One flat part closes a buoy's battery hold-down and carries its electronics, about 10 kg; 100 are needed a year. From the buoy's axis, M8 rods pass it at (±195, ±175) mm, each clamping it with 7.5 kN between a thick washer and a 22 mm post; below, 30 mm square aluminium tubes support it along y = ±175 and x = ±165 mm. On top it takes M5 screws at (±195, ±115) for a sensor box and at x = 232 and 258, y = ±151 for a power module that reaches x = 282 mm, and two M8 gas cartridges at (-245, ±60); it is lowered through an 844 mm opening.

The fixings set the outline: x from -270 to 295 mm and 390 mm wide, with 20 mm corners. That leaves 20 mm outside the rods' centres and 13 mm beyond the module. The farthest corner is 346 mm from the axis, so it passes the opening easily.

The tubes below give the stiffness, so 4 mm sheet is enough. 5052 welds to aluminium tube and needs no paint indoors. Between the tubes I cut a window of 280 x 190 mm, which saves about 0.56 kg; its edges stay 10 mm clear of the cross tubes.

Four 11 mm holes give the rods 1.5 mm of play all round. Four millimetres is thin for M5 threads that are undone at service, so eight 6.4 mm holes take clinch nuts from below, all placed clear of the tubes. Two 9 mm holes take the cartridges' studs.

The part in build123d (millimetres):

```python
"""Equipment plate."""

from build123d import *

M8_CLEAR = 9
TIE_X = 195
TIE_Y = 175
TIE_HOLE = 11
TIES = [(sx * TIE_X, sy * TIE_Y) for sx in (1, -1) for sy in (1, -1)]
PLATE_X, PLATE_W, PLATE_T, PLATE_CORNER, PLATE_WINDOW = (-270, 295), 390, 4, 20, (280, 190)
RECOMBINERS = [(-245, 60), (-245, -60)]
FEET = [(sx * 195, sy * 115) for sx in (1, -1) for sy in (1, -1)]
PDM_X = 210
PDM = (68, 250, 140)
PDM_EAR = 36
PDM_SCREWS = [(x, sy * (PDM[1] / 2 + PDM_EAR - 10)) for x in (22, 48) for sy in (1, -1)]
CLINCH = {3: (4.2, 6.3, 1.5), 4: (5.4, 7.9, 2), 5: (6.4, 8.7, 2)}  # shank, body, its height
PLATE_NUTS = FEET + [(PDM_X + x, y) for x, y in PDM_SCREWS]

with BuildPart() as plate:
    with BuildSketch():
        with Locations((sum(PLATE_X) / 2, 0)):
            RectangleRounded(PLATE_X[1] - PLATE_X[0], PLATE_W, PLATE_CORNER)
        RectangleRounded(*PLATE_WINDOW, 2 * PLATE_CORNER, mode=Mode.SUBTRACT)
    extrude(amount=PLATE_T)
    with Locations(*TIES):
        Hole(TIE_HOLE / 2)
    with Locations(*PLATE_NUTS):
        Hole(CLINCH[5][0] / 2)
    with Locations(*RECOMBINERS):
        Hole(M8_CLEAR / 2)

result = plate.part
```
